Please design the seat that joins a drone's motor to its arm. The arm is a round laminate tube, 29.9 mm outside, lying level and backed by a metal plug inside. The motor stands upright above it.

Take the point where the motor's axis crosses the tube's axis as zero, x along the tube. The motor's flat base is 92 mm across and has four M4 threads, 8 mm deep, on a 32 mm circle at 45° to the tube. From below, two half-round straps, each 8 mm wide, close round the tube at x = ±21. Their M3 screws stand at y = ±21 and reach 6.5 mm above the tube's axis. A 3 mm hole in the tube's top at x = -21 is there to set the motor upright.

Thrust reaches 105 N upwards, torque 4 N m about the motor's axis. Rain reaches the part. Yearly need: 400.

The mount must hold the motor square to the tube without crushing it, and weigh little, as it sits at the arm's tip. I mill it from 6061-T6 and anodise it. Castings would need a tool and still need machining at every seat.

It is a bridge of 50 x 48 mm. Two saddles, each 8 mm wide, sit opposite the straps, and both are bored to 30 mm in one pass so that they line up. The saddles' lower faces stop 0.5 mm above the tube's centre, so the screws close on the tube and not on metal.

Between the saddles only a 4 mm deck remains. An M4 x 10 screw then has 6 mm of thread in the motor. The deck's top is 22 mm above the tube's axis, which leaves 3 mm over the tube and room for the screw heads.

A press-fit dowel at x = -21 enters the tube's hole and fixes the motor's angle. A 20 mm hole in the middle saves mass.

The model, in CadQuery:

```python
"""Motor mount."""

import cadquery as cq

DOWEL_PRESS = 2.98
CLAMP_BORE = 30
STRAP_W = 8
STRAP_SPAN = 48
STRAP_SCREW_Y = 21
STRAP_GAP = 0.5
MOUNT_H, MOUNT_DECK, MOUNT_STRAP_X, MOUNT_R, MOUNT_HOLE = 22, 4, 21, 3, 20
MOTOR_PCD = 32
M4_CLEAR = 4.5

MOUNT_TAP = 8

length = 2 * MOUNT_STRAP_X + STRAP_W

channel = cq.Workplane("XY").box(
    length - 2 * STRAP_W, STRAP_SPAN, MOUNT_H - MOUNT_DECK, centered=(True, True, False)
)
clamp_bore = cq.Workplane("YZ").circle(CLAMP_BORE / 2).extrude(length / 2, both=True)
strap_taps = (
    cq.Workplane("XY")
    .rarray(2 * MOUNT_STRAP_X, 2 * STRAP_SCREW_Y, 2, 2)
    .circle(1.5)
    .extrude(STRAP_GAP + MOUNT_TAP)
)

mount = (
    cq.Workplane("XY", origin=(0, 0, STRAP_GAP))
    .rect(length, STRAP_SPAN)
    .extrude(MOUNT_H - STRAP_GAP)
    .edges("|Z")
    .fillet(MOUNT_R)
    .cut(channel)
    .cut(clamp_bore)
    .cut(strap_taps)
)

mount = (
    mount.faces(">Z")
    .workplane(origin=(0, 0, MOUNT_H))
    .hole(MOUNT_HOLE)
    .faces(">Z")
    .workplane(origin=(0, 0, MOUNT_H))
    .polarArray(MOTOR_PCD / 2, 45, 360, 4)
    .hole(M4_CLEAR)
    .faces(">Z")
    .workplane(origin=(0, 0, MOUNT_H))
    .pushPoints([(-MOUNT_STRAP_X, 0)])
    .hole(DOWEL_PRESS)
)

result = mount
```
